Spray nozzles hang well below a drone's arm, on a fork at the end of an upright stem. Design the stem.
- The holders above and below, and a hose fitting clipped on between them, suit a 22 mm round pipe.
- Cross bolts: M4, 150 mm apart and parallel. The upper holder's seat lies 21 mm above its bolt, the lower one's 14 mm below its bolt. The upper holder's mouth is 12 mm below the upper bolt.
- If a nozzle catches in the crop it sees 50 N from any side, 247 mm below the upper bolt and up to 185 mm beside the stem.
- Constant contact with spray chemicals; rotor vibration.
- Needed: 80,000 a year.

A snag decides the wall. At the upper holder's mouth, 50 N acts on a lever of 235 mm, so the stem sees 11.8 N·m. A 22 mm tube with a 1 mm wall has 331 mm³ and takes that at 35 MPa, which 6061-T6 stands easily.

The twist is harder on it. 50 N at 185 mm is 9.3 N·m, which the cross bolt passes into the two walls as about 440 N each. On 4 x 1 mm that is 110 MPa of bearing pressure, still acceptable, but a reason not to go thinner.

The seats give the length: 150 + 21 + 14 = 185 mm. The stem then weighs about 33 g. It is sawn from stock tube, drilled across twice at 4.2 mm for a close fit on the bolts, and painted.

The model, in FreeCAD:

```python
"""Drop stem. Z is up; z = 0 is the axis of the drone's arm, 48 mm above the upper bolt."""

import FreeCAD as App
import Part
from FreeCAD import Vector

STEM_D = 22
STEM_TOP = -27
STEM_LOW = -212
STEM_PINS = (-48, -198)
Y = Vector(0, 1, 0)
Z = Vector(0, 0, 1)

STEM_HOLES = [Part.makeCylinder(4.2 / 2, STEM_D + 2, Vector(0, -STEM_D / 2 - 1, z), Y) for z in STEM_PINS]
d = STEM_D
wall = 1
start = STEM_LOW
end = STEM_TOP
holes = STEM_HOLES

pipe = Part.makeCylinder(d / 2, end - start, Vector(0, 0, start), Z)
pipe = pipe.cut(Part.makeCylinder(d / 2 - wall, end - start, Vector(0, 0, start), Z))
for hole in holes:
    pipe = pipe.cut(hole)

result = pipe
Part.show(result)
```
